Two motor inverters sit in a floor-standing steel box beside a motion simulator. The box has a floor and two long walls; this piece closes its top and both ends. Datum: the box's centre seen from above, x along it.

- Box: 256 × 152 mm and 125 high, standing on a floor sheet.
- Its walls' top lips have M4 threads at (±106, ±64).
- A 60 mm fan blows in through a long wall at x = −84. The air must leave past the inverters, at the end x = 128.
- Fingers must not reach live parts.
- An M4 earth stud is needed at (−46, 48).
- It must lift straight off for service and stand knocks from feet.
- Indoors, 60 a year.

One sheet with two bends closes all three open sides: a top with a deep skirt at each end, laser cut from 1.5 mm DC01.

The skirts stand 1.5 mm clear of the box at each end, so the lid drops on without catching. They end 4 mm above the floor sheet, so the lid always seats on the lips and not on the floor. Four 4.5 mm holes take the M4 screws, and a 4 mm hole takes the earth stud.

The air leaves through 26 upright slots in the end skirt, in two rows of 13. Each is 44 × 4 mm, too narrow for a finger. Together they open about 4,500 mm², against some 2,600 in the fan's mouth, so the outlet doesn't throttle it. The 6 mm bars between the slots keep the skirt stiff.

The model, in CadQuery:

```python
"""Drive lid, drawn upside down: its top's outer face lies on z = 0, the skirts rise from it, and x runs against the box's."""

import cadquery as cq

BOXES = {"control": (294, 274, 57.5), "drive": (256, 152, 125), "switch": (90, 240, 80)}
BOX_T = 1.5
LID_PLAY = 1.5
LID_SHORT = 2.5
LID_SCREWS = {box: [(j * (w / 2 - 22), k * (l / 2 - 12)) for j in (-1, 1) for k in (-1, 1)] for box, (w, l, h) in BOXES.items()}
LID_VENTS, LID_VENT_SIZE = [(y, drop) for y in range(-60, 61, 10) for drop in (38, 90)], (44, 4)  # at the inverters' far end
EARTH_STUDS = {"control": [(-122, 42, 0), (-55, -40, 180)], "drive": [(-112, 48, -90), (-46, 48, 90)], "switch": [(-33, 30, 0), (22, -42, 180), (-20, -42, 180), (33, 30, 0)]}
CLEAR = {3: 3.4, 4: 4.5, 5: 5.5, 6: 6.6, 8: 9, 10: 11}  # clearance holes, ISO 273


def lid_size(box):
    width, length, height = BOXES[box]
    return width + 2 * (BOX_T + LID_PLAY), length, height - LID_SHORT


box = "drive"

width, length, skirt = lid_size(box)
x, y, _ = EARTH_STUDS[box][-1]

# a bent channel, open toward +z, with inside radii of one thickness
lid = (
    cq.Workplane("XY")
    .box(width, length, skirt, centered=(True, True, False))
    .edges("|Y and <Z")
    .fillet(2 * BOX_T)
    .faces(">Z or <Y or >Y")
    .shell(-BOX_T)
)

screw_holes = cq.Workplane("XY").pushPoints(LID_SCREWS[box]).circle(CLEAR[4] / 2).extrude(BOX_T)
stud_hole = cq.Workplane("XY").center(-x, y).circle(4 / 2).extrude(BOX_T)  # its earth stud; x is reversed, as the lid lies upside down
vents = (
    cq.Workplane("YZ", origin=(-width / 2, 0, 0))
    .pushPoints(LID_VENTS)
    .slot2D(*LID_VENT_SIZE, angle=90)  # air outlet
    .extrude(BOX_T)
)

result = lid.cut(screw_holes).cut(stud_hole).cut(vents)
```
